A hollow piston rod, 28 mm outside, ends in an internal thread M22 x 1.5, 17 mm deep. This part closes it and connects it to a clevis threaded M16 x 1.5, which is locked by an 8 mm high nut between the two; the clevis can take 17.9 mm of thread. Push or pull reaches 4,320 N and varies with every wave. After the part is in place, a barrel cap with a 28 mm bush and a wiper slides on over it. The rod is chromed and must not be gripped, so the tightening torque for the rod's joints goes in through this part. Dry workshop; 120 a year.

It is a double-ended stud with a collar, turned from 42CrMo4 and threaded from both sides. The weakest section is the 13.9 mm relief behind the M16 thread: 4,320 / 152 mm² = 28 MPa, low enough for a load that varies and can reverse.

The M22 x 1.5 end is 16 mm long, 1 mm less than the rod's thread, so the collar seats on the rod's end face before the thread bottoms. The lock nut then seats on the collar's other side.

The collar is 27.8 mm in diameter, just under the rod, because the bush and wiper must pass over it. Sharp rims or flats would cut the wiper, so the rim on the clevis side has a 1 mm chamfer and the one on the rod's side 0.4 mm, both carried on across the flats, and the edges between the flats and the round are rounded to a 2 mm radius. The collar is 5 mm long and has two flats, 24 mm apart, for a spanner, so no tool touches the chrome; between the chamfers the spanner has 3.6 mm of that length to bear on.

The M16 end stands 24 mm beyond the collar: 8 for the nut and 16 in the clevis, one full diameter. Both threads end in a relief at the collar, so the faces meet squarely.

The part in build123d (millimetres):

```python
"""Lower rod plug."""

import math
from collections import namedtuple
from types import SimpleNamespace as Sizes
from build123d import *

CASTOR_H = 87
BASE_T = 15
DECK_T = 20
LOWER_GAP, UPPER_GAP = 518, 390  # between the discs, parked
BASE_TOP = CASTOR_H + BASE_T
BLUE_Z = BASE_TOP + LOWER_GAP
RED_TOP = BLUE_Z + 2 * DECK_T
TABLE_Z = RED_TOP + UPPER_GAP
FOOT_BEARINGS = (-90, 30, 150)  # the heads lie 60 degrees to each side
PANEL_BEARING = -30
SIDE_PLAY = 0.1  # each side of an eye in its fork
BUSH_FLANGE = 1
COVER_GAP = 0.5  # the cover's spigot, not its rim, bears on the bearings
GREASE_AHEAD = 20
LOWER = Sizes(
    name="Lower", floor=BASE_TOP, ceiling=BLUE_Z, foot_r=480, head_r=408, pair=52,
    # joint block and cover
    axis_h=27, reach=37, block_w=50, block_len=66, block_edge=7, block_nose=(48, 14, 1.5), flange_w=82, flange_t=8,
    bolt=6, bolt_len=20, bolt_x=33, bolt_z=(22, 40, 58), cover_t=4, cover_screw=4, cover_screw_len=12, cover_pitch=35,
    # under the block two dowels (diameter, length, in the disc); inside it two 30203 taper roller bearings, back to back
    dowel=(6, 16, 10), dowel_x=19,
    swivel_bearing=(17, 40, 13.25), ring_widths=(12, 11), bearing_edge=1, seat_fillet=0.8, wall=2, lip=3, lip_d=37, spacer_bore=34, spacer_len=26, swivel_nut=(17, 1),
    # the shaft's end behind the bearings; lock nut KM3 (outside, face, height, slot) on a tab washer MB3 (outside, tabs)
    swivel_end=10, km_size=3, km=(28, 24, 5, 4), tab_washer=(32, 11), support_ring=(),
    # eye, pin and forks
    eye_d=26, eye_end=18, eye_w=20, neck_d=22, pin_d=10, bush_d=12, bush_flange_d=18, bush_len=9, pin_head=(14, 2), pin_clip=8,
    fork_w=40, ear_r=14, throat=22, plate_z=30, plate_t=8, clevis_nut=("ISO4035", 8), clevis_throat=34, clevis_edge=6,
    foot_swing=(60, 24), foot_tilt=(26, 27), head_swing=(60, 39), head_tilt=(27, 60),  # free degrees: upright and flat; toward the block and away
    # posts, 60 frame motor and housing
    posts=[(43 * math.cos(math.radians(a)), 43 * math.sin(math.radians(a))) for a in range(0, 360, 60)],
    post_d=8, post_thread=6, stud_len=10, post_key=(3, 3),
    motor_w=60, motor_len=126, motor_pilot=50, motor_pcd=70, motor_shaft=(14, 30), motor_screw=5, motor_screw_len=16,
    motor_flange=8, motor_relief=11, rotor=(30, 46), plug=(20, 22, 16), plug_z=(70, 118),
    housing_z=172, housing_d=98, housing_waist=(26, 36), housing_top_d=86, housing_seam=(38, 1.1, 0.5), barrel_z=237, spigot_len=13,
    # coupling, screw and its two 7201
    chamber_d=42, coupling=(32, 28), coupling_z=187.5, journal_d=10, clamp_screw=(11, 3.5), access=8,
    screw_bearing=(12, 32, 10), bearing_z=224, shoulder=(27.5, 3), ring_thread=36, ring_relief=2,
    screw_d=16, lead=5, nut=12, collar=(), screw_flats=(13, 8), tip=(8, 8), tip_clip=6, ball_nut=(32.5, 30), nose=(26, 1.5, 12),
    # the screw's lock nut (flats, height), its round face, and its set screw (from the face; angle, on the leg's inner side)
    screw_nut=(19, 8), nut_face=(17, 2), nut_screw_z=5.5, key_angle=-60,
    # piston and rod; the controller's stroke ends an overrun short of each buffer
    stroke=180, overrun=3, buffer=(48, 29, 3), piston_d=49, piston_len=58, piston_flats=(46, 12), band=(1.5, 15), band_gap=12, piston_screw=(5, 6, 25),
    rod_d=28, rod_bore=20, rod_thread=26, rod_end_z=522, plug_thread=(22, 1.5, 16), plug_collar=5, plug_flats=24, stud=(16, 1.5), stud_end_z=551,
    # barrel and front cap
    barrel_d=60, bore=50, register=51, cap_z=510, cap_t=10, cap_d=86, gland_d=36, bush_press=0.06, wiper_t=5, cap_lip=2,
    ties=[(36.5 * math.cos(math.radians(a)), 36.5 * math.sin(math.radians(a))) for a in range(30, 390, 60)], tie=6, tie_out=5.5, tie_thread=14,
    # 400 W at 3000 rpm
    watts=400, torque=1.27, brake=1.5, motor_grams=(1250, 350), cable_d=(7.5, 5),
    # motor's and encoder's lead: height in the duct; two points of its arch (out, across, up) and the radius at which it drops; where it turns in the cabinet
    duct_z=(15, 27), loops=([(389, 57, 113), (405, 31, 101), 462], [(410, 52, 78), (421, 35, 80), 452]), turn_rs=(205, 207),
)
UPPER = Sizes(
    name="Upper", floor=RED_TOP, ceiling=TABLE_Z, foot_r=357, head_r=238, pair=28,
    # joint block and cover
    axis_h=18, reach=20, block_w=34, block_len=37, block_edge=3, block_nose=(33, 5, 1.5), flange_w=54, flange_t=5,
    bolt=4, bolt_len=12, bolt_x=22, bolt_z=(11, 31), cover_t=3, cover_screw=3, cover_screw_len=10, cover_pitch=25,
    # under the block two dowels; inside it two sealed 7001 angular contact bearings, back to back
    dowel=(4, 10, 6), dowel_x=13,
    swivel_bearing=(12, 28, 8), ring_widths=(8, 8), bearing_edge=0.3, seat_fillet=0.2, wall=0, lip=2, lip_d=24, spacer_bore=24, spacer_len=12, swivel_nut=(10, 0.75),
    # lock nut KM0 on a tab washer MB0, and under that a DIN 988 ring (outside, thickness) that covers the bearing's face
    swivel_end=7, km_size=0, km=(18, 13.5, 4, 3), tab_washer=(21, 9), support_ring=(16, 1.2),
    # eye, pin and forks
    eye_d=18, eye_end=13, eye_w=12, neck_d=15, pin_d=6, bush_d=8, bush_flange_d=12, bush_len=4, pin_head=(9, 1.5), pin_clip=5,
    fork_w=24, ear_r=8, throat=16, plate_z=22, plate_t=6, clevis_nut=("ISO4032", 6.8), clevis_throat=17, clevis_edge=3,
    foot_swing=(60, 29), foot_tilt=(36, 32), head_swing=(60, 44), head_tilt=(30, 60),
    # posts, 40 frame motor and housing
    posts=[(x, y) for x in (-24, 24) for y in (-11, 11)], post_d=6, post_thread=4, stud_len=8, post_key=(2, 2),
    motor_w=40, motor_len=116, motor_pilot=30, motor_pcd=46, motor_shaft=(8, 25), motor_screw=4, motor_screw_len=12,
    motor_flange=5, motor_relief=8, rotor=(20, 28), plug=(14, 14, 12), plug_z=(56, 96),
    housing_z=152, housing_l=56, housing_w=42, housing_waist=(18, 30), housing_edge=1.5, housing_flutes=(10, 14, 4, 1.5), plate_corner=8, barrel_z=205, spigot_len=7,
    # coupling, screw and its two 708
    chamber_d=24, coupling=(20, 19), coupling_z=166, journal_d=6, clamp_screw=(6.5, 2.5), access=6,
    screw_bearing=(8, 22, 7), bearing_z=192, shoulder=(19.5, 3), ring_thread=24, ring_relief=1.6,
    screw_d=10, lead=4, nut=8, collar=(12, 3), screw_flats=(8, 6), tip=(5, 5), tip_clip=4, ball_nut=(21, 25), nose=(18, 1, 8),
    screw_nut=(14, 6.5), nut_face=(13, 1.5), nut_screw_z=4, key_angle=-90,
    # piston and rod
    stroke=125, overrun=2, buffer=(27, 17, 2), piston_d=27.2, piston_len=44, piston_flats=(24, 8), band=(1.5, 9.7), band_gap=6, piston_screw=(3, 3, 20),
    rod_d=16, rod_bore=11, rod_thread=15, rod_end_z=405, plug_thread=(12, 1, 10), plug_collar=4, plug_flats=14, stud=(8, 1), stud_end_z=426,
    # extruded barrel and front cap
    barrel_w=36, barrel_edge=2.5, barrel_groove=(6, 2.5, 1.2), bore=28, register=29, cap_z=397, cap_t=6, gland_d=22, bush_press=0.05, wiper_t=3.5, cap_lip=1.5,
    ties=[(x, y) for x in (-13, 13) for y in (-13, 13)], tie=4, tie_out=4.5, tie_thread=10,
    # 100 W at 3000 rpm
    watts=100, torque=0.32, brake=0.35, motor_grams=(520, 110), cable_d=(6.5, 4),
    duct_z=(17, 8), loops=([(287, 36, 87), (292, 24, 81), 310], [(307, 25, 54), (315, 15, 46), 321]), turn_rs=(204, 230),
)
SCREW_EFFICIENCY = 0.9
UP = (Align.CENTER, Align.CENTER, Align.MIN)


def polar(bearing, r, t=0.0, z=0.0):
    """The point r out along a bearing and t to its left."""
    return Vector(r, t, z).rotate(Axis.Z, bearing)


def circle_of(r, count, first=0):
    return [tuple(polar(first + 360 * k / count, r))[:2] for k in range(count)]


def relief_d(d, pitch):
    return round(d - 1.4 * pitch, 1)


def relief_w(pitch):
    return {0.7: 1.3, 0.75: 1.5, 1: 2, 1.5: 2.5}[pitch]


def frame(origin, x_dir, z_dir):
    return Plane(origin, x_dir=x_dir, z_dir=z_dir).location


class End:
    """One universal joint: a radial swivel in a block and a cross pin. fork points from its centre into the leg."""

    def __init__(self, centre, axis, up, fork, to_partner):
        self.centre, self.axis, self.up, self.fork = centre, axis, up, fork
        across = axis.cross(fork).normalized()
        self.across = across
        self.pin_way = across if across.dot(to_partner) > 0 else -across
        self.block = frame(centre, up.cross(axis), axis)
        self.swivel = frame(centre, across, axis)
        self.pin = frame(centre, fork.cross(self.pin_way), self.pin_way)


class Leg:
    def __init__(self, s, bearing, side):
        self.bearing, self.side = bearing, side
        top = bearing + 60 * side
        foot = polar(bearing, s.foot_r, side * s.pair, s.floor + s.axis_h)
        head = polar(top, s.head_r, -side * s.pair, s.ceiling - s.axis_h)
        self.length, self.way = (head - foot).length, (head - foot).normalized()
        self.foot = End(foot, polar(bearing, 1), Vector(0, 0, 1), self.way, polar(bearing, 0, -side))
        self.head = End(head, polar(top, -1), Vector(0, 0, -1), -self.way, polar(top, 0, side))
        self.cylinder = frame(foot, self.foot.across, self.way)
        self.rod = frame(foot, self.head.across, self.way)


for s in (LOWER, UPPER):
    s.legs = [Leg(s, bearing, side) for bearing in FOOT_BEARINGS for side in (-1, 1)]
    s.ends = [end for leg in s.legs for end in (leg.foot, leg.head)]
    s.length = s.legs[0].length
    s.gap = s.eye_w + 2 * (BUSH_FLANGE + SIDE_PLAY)
    s.seat_z, s.seat_len = s.reach + s.wall + s.lip, 2 * s.ring_widths[1] + s.spacer_len  # of the swivel's outer rings, from the joint's centre
    s.neck_z = s.seat_z + s.ring_widths[1] - s.swivel_bearing[2]
    s.swivel_nut_z = s.neck_z + 2 * s.swivel_bearing[2] + s.spacer_len
    s.tab_z = s.swivel_nut_z + (s.support_ring[1] if s.support_ring else 0)
    s.cover_z = s.reach + s.block_len + COVER_GAP
    s.cover_spigot = s.cover_z - s.seat_z - s.seat_len
    s.block_screws = [(x, z) for x in (-s.bolt_x, s.bolt_x) for z in s.bolt_z]
    s.block_dowels = [(x, sum(s.bolt_z) / len(s.bolt_z)) for x in (-s.dowel_x, s.dowel_x)]
    s.housing_len = s.barrel_z - s.housing_z
    s.access_x, s.access_z = s.clamp_screw[0], s.coupling_z + s.coupling[1] - s.clamp_screw[1]
    s.key_r, s.key_z = (s.housing_top_d if s is LOWER else s.housing_w) / 2, s.bearing_z - s.nut_screw_z
    s.ring_z = s.bearing_z + 2 * s.screw_bearing[2]
    s.buffer_z = s.barrel_z + s.spigot_len
    s.piston_z = s.buffer_z + s.buffer[2] + s.overrun
    s.nut_z = s.piston_z + 0.5
    s.piston_top = s.piston_z + s.piston_len
    s.rod_z = s.nut_z + s.ball_nut[1] + s.nose[2] + relief_w(s.nose[1])
    s.tip_z = s.rod_z + s.stroke + s.overrun
    s.gland_z = s.piston_top + s.stroke + s.overrun + s.buffer[2]
    s.grease_z = s.piston_top + GREASE_AHEAD
    s.barrel_skin = s.barrel_d / 2 if s is LOWER else s.barrel_w / 2
    s.cap_top = s.cap_z + s.cap_t
    s.wiper_z = s.cap_top - s.cap_lip - s.wiper_t
    s.clevis_z = s.rod_end_z + s.plug_collar + s.clevis_nut[1]
    s.post_z = s.plate_z + s.plate_t
    s.tie_z = s.barrel_z - 2 * s.tie
    s.motor_holes = circle_of(s.motor_pcd / 2, 4, 45)
    s.thrust = round(s.torque * 2000 * math.pi * SCREW_EFFICIENCY / s.lead, -1)
    s.cabinet = Pos(0, 0, s.floor) * Rot(0, 0, PANEL_BEARING)


def flats(across, start, end):
    """Two flats, square to x, for a spanner."""
    with Locations(*[(side * across, 0, start) for side in (-1, 1)]):
        Box(across, 2 * across, end - start, align=UP, mode=Mode.SUBTRACT)


Step = namedtuple("Step", "d to edge", defaults=(0.3,))  # a turned diameter (or a taper's two) up to the height "to"


def is_groove(steps, k, sign):
    """A narrow recess between two steps. sign: 1 outside, -1 in a bore."""
    if not 0 < k < len(steps) - 1 or any(isinstance(step.d, tuple) for step in steps[k - 1:k + 2]):
        return False
    return all(sign * (steps[j].d - steps[k].d) > 0 for j in (k - 1, k + 1))


def contour(steps, start, sign):
    """The points (r, z) of a turned outline, with a chamfer on each proud corner but those of grooves."""
    ends = [step.d if isinstance(step.d, tuple) else (step.d, step.d) for step in steps]
    points, z = [], start
    for k, step in enumerate(steps):
        for j, height, way, d in ((k - 1, z, 1, ends[k][0]), (k + 1, step.to, -1, ends[k][1])):
            inner = 0 <= j < len(steps)
            rise = sign * (d - ends[j][way > 0]) / 2 if inner else math.inf
            edge = min(step.edge, rise) if rise > 0 and not (inner and is_groove(steps, j, sign)) else 0
            corner = [(d / 2 - sign * edge, height), (d / 2, height + way * edge)] if edge else [(d / 2, height)]
            points += corner[::way]
        z = step.to
    return [p for k, p in enumerate(points) if k == 0 or math.dist(p, points[k - 1]) > 1e-6]


Turned = namedtuple("Turned", "outside inside start", defaults=((), 0))


def half_section(shape):
    """The sketch that is revolved about Z."""
    outer = contour(shape.outside, shape.start, 1)
    inner = contour(shape.inside, shape.start, -1) if shape.inside else [(0, shape.start), (0, outer[-1][1])]
    with BuildSketch(Plane.XZ) as section:
        Polygon(*outer, *inner[::-1], align=None)
    return section.sketch


def plug_shape(s):
    """From the rod's end."""
    (d, pitch, length), (stud, stud_pitch) = s.plug_thread, s.stud
    return Turned([Step(d, -relief_w(pitch), 0.7 * pitch), Step(relief_d(d, pitch), 0), Step(s.rod_d - 0.2, s.plug_collar, 0),
                   Step(relief_d(stud, stud_pitch), s.plug_collar + relief_w(stud_pitch)), Step(stud, s.stud_end_z - s.rod_end_z, 0.7 * stud_pitch)], start=-length)


def rod_plug(s):
    """Spanners on its flats and the piston's tighten both ends of the rod; the clevis and its nut seat on its collar."""
    with BuildPart() as plug:
        revolve(half_section(plug_shape(s)), Axis.Z)
        flats(s.plug_flats, 0, s.plug_collar)
        # the wiper slides over the collar: no edge of it may be sharp
        fillet(plug.edges().filter_by(Axis.Z).filter_by_position(Axis.Z, 0, s.plug_collar), 2)
        for z, size in ((0, 0.4), (s.plug_collar, 1)):
            face = plug.faces().filter_by_position(Axis.Z, z - 0.01, z + 0.01)[0]
            chamfer(face.outer_wire().edges(), size)
    return plug.part


def up(z):
    return Pos(0, 0, z)


result = rod_plug(LOWER)
```
